- Closes the battery bay in the floor of a toy car, and opens only with a tool.
- Datum: the middle of the bay's front wall, inner face, at the floor's underside.
- Opening: 60.6 mm long, 64.4 mm wide, in a flat floor.
- Front wall: 2 mm thick, with two slots centred 15 mm to each side, 8.6 mm wide, from 1.2 to 2.7 mm above the datum.
- Rear: a threaded insert for an M2.5 captive screw, 65 mm behind the datum on the centreline, above a pocket 5 mm across and 4.4 mm deep. The screw's head is 5 mm across, its thread is 4 mm long, and a 4.5 mm washer, 0.4 mm thick, on its neck must keep it in this part.
- Load: a 90 g battery pack lies on it, also when the parcel is dropped.
- Ground clearance leaves 4 mm under the floor, without the screw's head.
- 60,000 a year; opened by parents with a screwdriver.

With slots in front and a thread behind, one screw is enough: with its rear held about 5° down, the door slides forwards about 2 mm into the slots, then swings up and is screwed down. It can't slide flat, as the loosened screw and its washer stand 4.4 mm above the plate even when the screw is drawn out, and would catch in their pocket. At 5° the rear hangs 5.7 mm lower, which frees them, and the hooks take up 1.35 mm of the slots' 1.5 mm. With the car on its back the screw sinks in and stands 8.4 mm above the plate, so it is held out by its head while the door slides. Two hooks, 8 mm wide and 1.2 mm thick, reach through the front wall's slots.

The plate is 1.6 mm of ABS. It overlaps the floor by 3.5 mm at each side and 2 mm behind the bay, so it can't be pressed into the bay. A tongue runs back to the screw. Its 2.7 mm hole passes the M2.5 thread but not the 4.5 mm washer, so the loosened screw stays with the door.

Three low ribs near the rear, 0.6 mm proud, give the thumb a hold for sliding. The whole part hangs only 2.2 mm under the floor. It is injection moulded and parted at the inner face; the parting steps up under the hooks, which saves slides.

The part in CadQuery (millimetres):

```python
"""Battery door, placed as in the closed car: x runs rearwards, z up. The brief's datum lies at (49, 0, 12)."""

import cadquery as cq

WALL = 1.6

BAY_SCREW_D = 2.5
TUB_Z = 12
TUB_FRONT = 47
BAY_X = (49, 109.6)
BAY_Y = 32.2
LATCH_Y = (-15, 15)
LATCH_W = 8
LATCH_Z = (13.2, 14.7)
BAY_SCREW = (114, 0)


def block(x0, x1, y0, y1, z0, z1):
    return cq.Workplane("XY", origin=(x0, y0, z0)).box(x1 - x0, y1 - y0, z1 - z0, centered=False)


front, low = BAY_X[0] + 0.3, TUB_Z - WALL
half = [(front, BAY_Y + 3.5), (BAY_X[1] + 2, BAY_Y + 3.5), (BAY_X[1] + 2, 7), (BAY_SCREW[0] + 4, 4.5)]

door = (
    cq.Workplane("XY", origin=(0, 0, low))
    .polyline([(x, -y) for x, y in half] + half[::-1])
    .close()
    .extrude(WALL)
    .edges("|Z")
    .fillet(1)
    .faces(">Z")
    .workplane(origin=(0, 0, TUB_Z))
    .pushPoints([BAY_SCREW])
    .hole(BAY_SCREW_D + 0.2)
)

for y in LATCH_Y:
    y0, y1 = y - LATCH_W / 2, y + LATCH_W / 2
    door = door.union(block(front, front + 1.3, y0, y1, TUB_Z, LATCH_Z[1] - 0.25))
    door = door.union(block(TUB_FRONT + 0.2, front, y0, y1, LATCH_Z[0] + 0.05, LATCH_Z[1] - 0.25))

# thumb grip
grip = (
    cq.Workplane("XY", origin=(0, 0, low + 0.5))
    .workplane(invert=True)
    .pushPoints([(x + 0.6, 0) for x in (96, 99, 102)])
    .rect(1.2, 20)
    .extrude(1.1, taper=10)
)

result = door.union(grip)
```
